Four level beams join the leg tops of a vacuum furnace's square frame, and each carries one foot of the chamber at its middle; 12 are needed a year. Measured from the beam's middle, the legs (180 mm square) have their facing sides at 1,650 mm either way, the foot's seat takes 280 mm of the top over its full width, and corner braces 100 mm square meet the inner side at 45 degrees, 1,037 mm either way; a 6 mm floor sheet lies on top, 2,794 mm above the hall floor, and below are corner knees and, on two beams, a lift leg's head. One beam also bears a transformer frame on two cleats on its outer side, which add 5 kN 100 mm from the middle and 2.5 kN 200 mm from a leg. Design for 32 kN at the middle, a quarter of the 60 kN chamber and 68 kN of lid, charge and lift table hanging from it, and keep above 2,550 mm, as a transformer's case rises to 2,505 mm beneath the rear beam.

The beam has to span 3,300 mm between legs with its load at the worst place, the middle. I use S235 box section, 180 mm wide, 200 mm high and 8 mm thick, sawn square at both ends and welded between the legs. 180 x 200 mm is not a stock size, so each beam is made of two channels folded from 8 mm plate, 180 mm across and 100 mm deep, butt-welded along the middle of both sides.

Taken as freely supported, it sees 32 kN x 3,300 mm / 4 = 26.4 kN m. Over a section modulus of about 333,000 mm³ that is 79 MPa. On the beam with the transformer frame, the cleats add 5 kN x 1,550 mm / 2 + 2.5 kN x 200 mm / 2 = 4.1 kN m at the middle, which makes 92 MPa. Plain structural steel bears either easily.

The width equals the legs', so the sides run flush round the corner and the chamber's seat spans the top's full width. The 200 mm height puts the underside at 2,594 mm, 89 mm above the raised transformer's case. Flat sides also let the braces, knees and floor sheet be welded on without any notching. All four beams are the same length, so one saw setting serves the 12 needed a year.

CAD program (build123d, mm):

```python
"""Deck beam, drawn upright: its length runs along z from one end at z = 0, so its middle lies at z = 1650. Its width is along x, its height along y."""

from math import cos, radians, sin
from build123d import *

FRAME_AT = 1740  # legs, beams and lift screws from the axis
LEG = (180, 180, 8)
DECK_BEAM = (180, 200, 8)
FRAME_IN = FRAME_AT - LEG[0] / 2
LOW = (Align.CENTER, Align.CENTER, Align.MIN)


def lifted(z):
    return Pos(0, 0, z)


def cross_holes(d, length, *places):
    """Holes along each place's own z, half the length each way."""
    with Locations(*places):
        Cylinder(d / 2, length, mode=Mode.SUBTRACT)


def rod(d, place, z0, z1, mode=Mode.ADD):
    with Locations(place * lifted(min(z0, z1))):
        Cylinder(d / 2, abs(z1 - z0), align=LOW, mode=mode)


def mitres(length, start, end):
    for z, angle, keep in ((0, start, Keep.TOP), (length, end, Keep.BOTTOM)):
        split(bisect_by=Plane((0, 0, z), z_dir=(-sin(radians(angle)), 0, cos(radians(angle)))), keep=keep)


section = DECK_BEAM
length = 2 * FRAME_IN
start = 0
end = 0
hole = 0
holes = ()
access = 0

w, h, wall = section
with BuildPart() as piece:
    with BuildSketch(Plane.XY.offset(-w)):
        RectangleRounded(w, h, 2 * wall)
        RectangleRounded(w - 2 * wall, h - 2 * wall, wall, mode=Mode.SUBTRACT)
    extrude(amount=length + 2 * w)
    mitres(length, start, end)
    if holes:
        cross_holes(hole, 2 * max(w, h), *holes)
    for place in holes if access else ():
        rod(access, place, -max(w, h), 0, Mode.SUBTRACT)

result = piece.part
```
